This fold-out driver has a PH1 tip after ISO 8764, turns screws with 1 N m and up to 100 N of push, and rides on a 4.85 mm journal in a channel handle. With x toward its open tip and y away from the channel's floor, a 1.2 mm spring tongue runs from (-20.5, -6) to x = 2.96, presses toward the pivot and keeps the tool open without a lock. The tools on either side are 6 mm apart, with a 1 mm ring against each face; shut, the driver lies under a folded plier nose whose back is 1 mm above the pivot at 51 mm, rises to 7 mm at 27 mm and ends there, so the handle is unfolded before the driver swings out. Between the neighbouring tools a thumbnail reaches in only near the rim, 8.5 mm above the pivot. It is used wet; 200,000 a year.

A flat base and a round, fluted tip do not come from one blanking stroke, and machining each from bar would be dear at 200,000 a year. The driver is metal injection moulded in 420 stainless, with its hole and flutes, then hardened to 48 HRC.

The base is 4 mm thick, to fit between the rings. The shank is a 4.7 x 4 mm bar as far as 33 mm and 4.5 mm round from 35.5 mm on, with flats where it meets that thickness. Four 90° flutes lie on the diagonals, so one pair of wings stands along the mould's pull and the other on its parting, and the flutes draw.

The tip is 51.5 mm out. The tool opens 4° past straight, which brings the tip 2.5 mm to the floor side of the pivot, so a push on the screw seats the step against the tongue's end. An undercut lug at 21 mm, clear of the plier nose, brings a hook up to the rim for the nail.

The model, in OpenSCAD:

```openscad
// Cross driver.

$fn = 96;

FLOOR_Y = -7;
REAR_PIN = [88, -1];
REAR_ROOT = 67.5;
REAR_RIVET = 5;
// base
CAM_R = 5.9;
STEP_X = 3;
SPINE = -6.9;
BASE_HOLLOW = 0.15;
// the step's round root lies above the tongue's end
STEP_ROOT = 4.6;
STEP_R = 0.5;
// the heel's corners on the tongue; the open one lifts it off the shut neighbours and takes all its force
OPEN_ARM = 2.1;
SHUT_ARM = 2.6;
SWING = [-4, 181.5];  // open, shut
KICK = [9, 1];  // x, radius
CROSS_T = 4;
// tip PH1 after ISO 8764, with plain 90 degree flutes
CROSS_L = 51.5;
CROSS_Y = 1.1;
CROSS_D = 4.5;
CROSS_ROUND_X = 35.5;
CROSS_POINT = 1.3;
CROSS_CONE = 26.5;
CROSS_RUN_OUT = [3, 3.2];
FLUTE_CORE = 0.35;
FLUTE_RISE = 7;
CROSS_TOP = CROSS_Y + CROSS_D / 2 + 0.1;
CROSS_BOTTOM = CROSS_Y - CROSS_D / 2 - 0.1;

// corners are [x, y, radius]
CROSS = [
    [10, CROSS_TOP, 2],
    [CROSS_L + 0.3, CROSS_TOP, 0],
    [CROSS_L + 0.3, CROSS_BOTTOM, 0],
    [21, CROSS_BOTTOM, 1.8],
    [20.1, -6.3, 1],
    [21.1, -8.7, 0.4],
    [14, -8.7, 5]
];  // lug hollowed as its hook
OPEN_CORNER = [-OPEN_ARM, -sqrt(CAM_R^2 - OPEN_ARM^2), 0];
SHUT_CORNER = [SHUT_ARM, -sqrt(CAM_R^2 - SHUT_ARM^2), 0];
PIN_HEIGHT = REAR_PIN[1] - FLOOR_Y;
REAR_L = REAR_PIN[0] - REAR_ROOT;
CONE_L = (CROSS_D - CROSS_POINT) / 2 / tan(CROSS_CONE);

function turned(c, angle) = [
    c[0] * cos(angle) - c[1] * sin(angle),
    c[0] * sin(angle) + c[1] * cos(angle),
    c[2]
];

// A point on the rear tongue as the shut implements hold it, from the pivot in the handle's axes.
function on_tongue(x, hollow = 0, r = 0) = [
    x,
    hollow - PIN_HEIGHT + (PIN_HEIGHT + SHUT_CORNER[1]) * (REAR_L + x) / (REAR_L + SHUT_ARM),
    r
];

function xy(c) = [c[0], c[1]];
function unit(v) = v / norm(v);

function arc(centre, r, from, sweep) =
    let (steps = ceil($fn * abs(sweep) / 360))
    [for (i = [0:steps]) centre + r * [cos(from + sweep * i / steps), sin(from + sweep * i / steps)]];

// The arc that rounds corner p between its neighbours a and b.
function rounded(a, p, b, r) =
    let (
        u = unit(a - p),
        v = unit(b - p),
        half = acos(u * v) / 2,
        centre = p + unit(u + v) * r / sin(half),
        start = p + u * r / tan(half) - centre,
        side = u[0] * v[1] - u[1] * v[0] < 0 ? 1 : -1
    )
    arc(centre, r, atan2(start[1], start[0]), side * (180 - 2 * half));

// An implement on its base: a round heel between the shut seat with its kick and the open seat with its step.
module implement(corners, thickness) {
    shut_seat = [
        for (c = [SHUT_CORNER, on_tongue(-STEP_X, BASE_HOLLOW), on_tongue(-KICK[0], r = KICK[1])])
            turned(c, -SWING[1])
    ];
    open_seat = [
        for (c = [[STEP_X, SPINE, 0.3], [STEP_X, -STEP_ROOT, STEP_R], OPEN_CORNER])
            turned(c, -SWING[0])
    ];
    outline = concat(shut_seat, corners, open_seat);
    last = len(outline) - 1;
    heel_from = atan2(outline[last][1], outline[last][0]) + 360;
    heel_to = atan2(outline[0][1], outline[0][0]);
    heel = arc([0, 0], CAM_R, heel_from, heel_to - heel_from);

    linear_extrude(thickness, center = true)
        difference() {
            polygon(concat(
                [
                    for (i = [1:last - 1])
                        each outline[i][2] > 0
                            ? rounded(xy(outline[i - 1]), xy(outline[i]), xy(outline[i + 1]), outline[i][2])
                            : [xy(outline[i])]
                ],
                heel
            ));
            circle(d = REAR_RIVET);
        }
}

// round shank and cone
module surround() {
    run = CROSS_RUN_OUT[0];
    outside = CROSS_RUN_OUT[1];
    translate([0, CROSS_Y, 0])
        rotate([0, 90, 0])
            rotate_extrude()
                polygon([
                    [outside, CROSS_ROUND_X - run],
                    [CROSS_D / 2, CROSS_ROUND_X],
                    [CROSS_D / 2, CROSS_L - CONE_L],
                    [CROSS_POINT / 2, CROSS_L],
                    [0, CROSS_L],
                    [0, CROSS_L + 1],
                    [outside, CROSS_L + 1]
                ]);
}

module flute() {
    translate([CROSS_L, 0, FLUTE_CORE])
        rotate([0, FLUTE_RISE, 0])
            rotate([90, 0, 90])
                linear_extrude(36, center = true)
                    polygon([[0, 0], [2.5, 2.5], [-2.5, 2.5]]);
}

difference() {
    implement(CROSS, CROSS_T);
    surround();
    for (k = [0:3])
        translate([0, CROSS_Y, 0])
            rotate([45 + 90 * k, 0, 0])
                flute();
}
```
